- Joins two arm strips of a small quadcopter to its body, magnetically: rigid in flight, free in a crash, self-closing. 80 a year.
- Datum: middle of the mating face; x away from the body, z up.
- The body's flat carries 3 mm ball magnets at z ±5, 0.43 proud, the upper with its north pole outward, the lower inward, and two spring pins at y ±1.27, whose domes stand 0.5 proud when free.
- This part holds two 2 × 2 mm cylinder magnets that touch the balls, and a contact target 2.6 long, 5.1 wide and 2.5 high, flush with the face, with 1.8 mm pins 1 mm longer.
- Strips, 0.3 thick and 10 high, enter its sides at y ±5, x 3.95, at 36.5° to the face. They reach 3.2 in, and their ends are forked: two tongues 1.9 long, 5 apart.
- Two 0.7 mm leads go from the target to the strip at -y.
- A rotor's 0.32 N lifts 30 mm out. It may return askew.

The ball needs a seat without play that it can still slide out of. I drill the magnet's hole right through at 2.1 mm: its rim in the mating face touches the 3 mm ball at 44°, and the cylinder goes in from behind until it meets a like ball in the setting gauge. Hole and detent are one feature, so they cannot be out of line.

The block is 5 × 10 × 16 mm, sintered in PA12 with the mating face up. Ramps 0.5 deep run all round that face, just more than the ball's 0.43 and level with the free pins' domes, so a connector that returns askew climbs over both.

Each strip has a slanted slot with a 0.2 mm glue line at its edges; print scatter would otherwise tilt the arm. The tongues pass above and below the target. The target lies against one side of its pocket. Behind it a pocket leads the wires up, and a channel at the top takes them to the -y side.

CAD program (CadQuery, mm):

```python
"""Connector. Origin in the middle of the face that meets the case."""

import math
import cadquery as cq

MID_Z = 12  # middle plane of case, strips, joints and motors
ROTOR_R = 70
TIP_R = 104.7  # where an arm's two strips meet
STRIP_ANGLE = 8.5  # each strip leans so far toward its arm's middle line
GLASS = 0.3  # fibreglass sheet
PLAY = 0.2  # glue line in printed pockets
LEAD_IN = 0.3
CASE_FLAT = 19
MAGNET_PITCH = 10
MAGNET_SEAT = 2.05  # as drawn; it prints small, and is drilled to 2.1
CONNECTOR_T, CONNECTOR_W, CONNECTOR_H = 5, 10, 16
RAMP_DEPTH, END_RAMP, SIDE_RAMP = 0.5, 1.6, 1.4  # a connector that comes back askew rides over balls and plungers on these
LEAD_POCKET_W, LEAD_POCKET_DEPTH, LEAD_CHANNEL_H = 3, 1.7, 2
TONGUE_L, TONGUE_GAP, ROOT_DEPTH, FORK_CORNER = 3.2, 5, 1.3, 0.6  # forked root of a strip
PIN_PITCH = 2.54
BLOCK_W, BLOCK_H = 2 * PIN_PITCH, PIN_PITCH
TARGET_BLOCK_L = 2.6
TARGET_D = 1.8
STRIP_H, TIP_H = 10, 2.6
SIN, COS = math.sin(math.radians(STRIP_ANGLE)), math.cos(math.radians(STRIP_ANGLE))
MOTOR_AT = (TIP_R - ROTOR_R) * COS  # station of the motor's axis
ROOT_AT = (TIP_R * math.sqrt(0.5) - CONNECTOR_W / 2) / math.sin(math.radians(45 + STRIP_ANGLE))  # where a strip enters its connector
OUT = (False, True, True)


def arm(n):
    """x along arm n, from the middle of the floor."""
    return cq.Location((0, 0, 0), (0, 0, 1), 90 * n - 45)


def joint(n):
    """x outward, from the middle of joint n's mating face."""
    return cq.Location((0, 0, 0), (0, 0, 1), 90 * n) * cq.Location((CASE_FLAT, 0, MID_Z))


def strip(n, side):
    """x from arm n's tip along a strip's inner face, z outward. Side 1 carries the motor, side -1 is the arm's other strip."""
    return arm(n) * cq.Location(cq.Plane((TIP_R, 0, MID_Z), (-COS, side * SIN, 0), (SIN, side * COS, 0)))


def strip_outline(more=0.0):
    """With more, both edges and its fork have that much room: the slot that takes it."""
    root, end, edge = ROOT_AT + ROOT_DEPTH + more, ROOT_AT + TONGUE_L, STRIP_H / 2 + more
    half = [(0, TIP_H / 2), (MOTOR_AT, edge), (end, edge), (end, TONGUE_GAP / 2 - more), (root, TONGUE_GAP / 2 - more)]
    return cq.Workplane("XY").polyline([(x, -y) for x, y in half] + half[::-1]).close()


def strips_at_joint():
    """Where a connector's two strips lie, seen from that connector."""
    return [joint(1).inverse * strip(1, 1), joint(1).inverse * strip(2, -1)]


# ramps all round the face
ramps = (
    cq.Workplane("YZ")
    .rect(CONNECTOR_W - 2 * SIDE_RAMP, CONNECTOR_H - 2 * END_RAMP)
    .workplane(offset=RAMP_DEPTH)
    .rect(CONNECTOR_W, CONNECTOR_H)
    .loft(ruled=True)
)
connector = (
    cq.Workplane("XY", origin=(RAMP_DEPTH, 0, 0))
    .box(CONNECTOR_T - RAMP_DEPTH, CONNECTOR_W, CONNECTOR_H, centered=OUT)
    .union(ramps)
)

# the cylinders' seats go right through; their mouths in the face are the balls' detents
connector = (
    connector.faces(">X")
    .workplane(origin=(0, 0, 0))
    .pushPoints([(0, -MAGNET_PITCH / 2), (0, MAGNET_PITCH / 2)])
    .cskHole(MAGNET_SEAT, MAGNET_SEAT + LEAD_IN, 90)
)

# the target lies against one side of its pocket, flush with the face; behind it is the way up for its leads, which are potted there
target_pocket = cq.Workplane("XY", origin=(0, PLAY, 0)).box(
    TARGET_BLOCK_L + PLAY, BLOCK_W + 2 * PLAY, BLOCK_H + 2 * PLAY, centered=OUT
)
lead_way = cq.Workplane("XY").box(
    CONNECTOR_T, PIN_PITCH + TARGET_D + 2 * PLAY, TARGET_D + 2 * PLAY, centered=OUT
)
connector = connector.cut(target_pocket).cut(lead_way)

# at the top the way turns into a channel toward the motor's strip
top, floor = CONNECTOR_H / 2, CONNECTOR_H / 2 - LEAD_CHANNEL_H
channel = (
    cq.Workplane("YZ", origin=(CONNECTOR_T, 0, 0))
    .moveTo(-LEAD_POCKET_W / 2, 0)
    .lineTo(LEAD_POCKET_W / 2, 0)
    .lineTo(LEAD_POCKET_W / 2, top)
    .lineTo(-CONNECTOR_W / 2, top)
    .lineTo(-CONNECTOR_W / 2, floor)
    .lineTo(-LEAD_POCKET_W, floor)
    .tangentArcPoint((LEAD_POCKET_W / 2, -LEAD_POCKET_W / 2))
    .close()
    .extrude(-LEAD_POCKET_DEPTH)
)
connector = connector.cut(channel)

# a slot for each strip, with a glue line at both edges. While the epoxy sets, a flat jig holds the connector on the gauge's balls
# and carries both strips' lower edges level, so that their tips meet those of the next connectors' strips within 0.2
slot = strip_outline(PLAY).extrude(GLASS + PLAY).edges("|Z").edges(">>X[-2]").fillet(FORK_CORNER)
for place in strips_at_joint():
    connector = connector.cut(cq.Workplane(obj=slot.val().moved(place)))

result = connector
```
